Both ends of a jaw's air cylinder are pinned to steel plates, and we want a replaceable bearing in each plate.

Measure from the plate's face. The plate is 25 mm thick with a 23 mm reamed hole, and one bearing goes in from each side. The steel pin is 19.0 mm in diameter. The cylinder's clevis straddles the plate, 32 mm wide inside, and must not rub on it or rattle by more than 1 mm in all.

The load is 3,200 N, shared by the two bearings. One plate turns through about 55 degrees against its pin, the other only a little, some 60 times a day at most. There is fibre dust, and a drop of grease at service is all the care it gets. Eight in each tool, 40 a year.

A flanged bush does both jobs: its barrel carries the pin and its flange keeps the clevis off the plate. Phosphor bronze suits slow swinging on a steel pin with little grease.

The barrel is 12 mm long, so two leave 1 mm between them in the plate. Counting the barrels only, the pressure is 3,200 / (19 × 24) = 7 MPa.

The flange is 30 mm in diameter and 3.2 mm thick. Two of them with the plate make 31.4 mm, which leaves 0.6 mm in the clevis.

The seat is turned to 23.06 mm, a press fit in the reamed hole. That squeezes the bore by about as much, so it is turned to 19.11 mm and closes to 19.05 mm, 0.05 mm over the pin. Seat and bore are cut in one chucking to keep the thin 2 mm wall even. A 0.5 mm chamfer leads the barrel into the plate, and another leads the pin into the bore.

The part in CadQuery (millimetres):

```python
"""Eye bush."""

import cadquery as cq

CYLINDER_PIN = 19.05
EYE_BORE = 23
EYE_FLANGE_D = 30
EYE_FLANGE_T = 3.2
EYE_BUSH_L = 12
EYE_PRESS = 0.06
EYE_BUSH_BORE = CYLINDER_PIN + EYE_PRESS  # it closes by that much when it is pressed in

r, seat, flange = EYE_BUSH_BORE / 2, (EYE_BORE + EYE_PRESS) / 2, EYE_FLANGE_D / 2

result = (
    cq.Workplane("XZ")
    .polyline(
        [
            (r, -EYE_BUSH_L),
            (seat - 0.5, -EYE_BUSH_L),
            (seat, 0.5 - EYE_BUSH_L),
            (seat, 0),
            (flange, 0),
            (flange, EYE_FLANGE_T),
            (r + 0.5, EYE_FLANGE_T),
            (r, EYE_FLANGE_T - 0.5),
        ]
    )
    .close()
    .revolve(360, (0, 0), (0, 1))
)
```
